The foot of a swing cylinder turns on this pin. Moving the pin along a curved slot changes the swing angle.

Measure from the front face of the slotted plate.

- Slot: 10.1 mm wide through 16.5 mm of aluminium. Behind it, a track takes a 2 mm washer and an 8.4 mm high M10 nut. There is 40 mm of room behind the front face.
- Bearings: two, 10 × 30 × 9 mm, side by side, from 20 to 38 mm in front. They must slip on and be held both ways.
- The bearings' housing begins 18 mm in front, with a 26 mm opening.
- Other parts pass 54 mm in front.
- Load: 804 N at the bearings, in changing directions. Up to 800 N acts along the slot, and the pin must not creep.
- It is reset by hand with spanners.
- 300 a year.

Creep along the slot decides the clamping. With a friction of 0.1 under the collar, 800 N needs 8 kN from the M10 thread. On 58 mm² that is 138 MPa, which C45 carries. The pin is turned from one bar.

A 24 mm collar, 17 mm long, bears on the plate. It stops 1 mm short of the bearings' housing. Two flats 19 mm apart take a spanner while the nut is tightened, and a full 5 mm rim is left at the plate. A 15 mm shoulder then reaches to 20 mm and touches only the bearing's inner ring.

The journal is ground to 9.99 mm, so the bearings slip on, and a groove for a 1 mm circlip holds them. The load acts 9 mm from the shoulder: 804 × 9 / 98 mm³ = 74 MPa.

The stud is 30 mm long. Plate, washer and nut use 26.9 mm of it.

The model, in OpenSCAD:

```openscad
// Adjusting pin.

$fn = 96;

eps = 0.01;

SWING_CYL_Y = -70;
HORN_FACE = -41;
EYE_ID = 10;
EYE_W = 9;
PIN_JOURNAL = EYE_ID - 0.01;  // g6: the bearings are pressed into the eye only, and keep their clearance
PIN_SEAT = SWING_CYL_Y + EYE_W - HORN_FACE;
PIN_COLLAR_D = 24;
PIN_COLLAR_L = 17;
PIN_FLATS = 19;
PIN_RIM = 5;
PIN_SHANK = 30;
PIN_END = PIN_SEAT - 2 * EYE_W - 3;
PIN_OUTSIDE = concat(
    [[EYE_ID - 1, PIN_END], [PIN_JOURNAL, PIN_END + 0.5], [PIN_JOURNAL, PIN_SEAT], [15, PIN_SEAT], [15, -PIN_COLLAR_L]],
    plain(PIN_COLLAR_D, -PIN_COLLAR_L, 0),
    [[10, 0], [10, PIN_SHANK - 1], [8, PIN_SHANK]]
);
PIN_GROOVE = [9.6, PIN_SEAT - 2 * EYE_W - 1.1, 1.1];  // DIN 471: diameter, start, width

// A plain diameter, with its ends chamfered.
function plain(d, z0, z1, edge = 0.5) =
    [[d - 2 * edge, z0], [d, z0 + edge], [d, z1 - edge], [d - 2 * edge, z1]];

// A turned piece, from [diameter, z] points that rise in z.
module turned(outside) {
    rotate_extrude()
        polygon(concat(
            [[0, outside[0][1]]],
            [for (p = outside) [p[0] / 2, p[1]]],
            [[0, outside[len(outside) - 1][1]]]
        ));
}

module groove_outside(groove, d) {
    root = groove[0];
    rotate_extrude()
        translate([root / 2, groove[1]])
            square([(d - root) / 2, groove[2]]);
}

// Cutters for two flats, open towards the low end.
module spanner_flats(over, z0, z1) {
    for (s = [0, 1])
        mirror([s, 0, 0])
            translate([over / 2, -over, z0 - eps])
                cube([over / 2, 2 * over, z1 - z0 + eps]);
}

difference() {
    turned(PIN_OUTSIDE);
    groove_outside(PIN_GROOVE, 2 * EYE_ID);
    spanner_flats(PIN_FLATS, -PIN_COLLAR_L, -PIN_RIM);
}
```
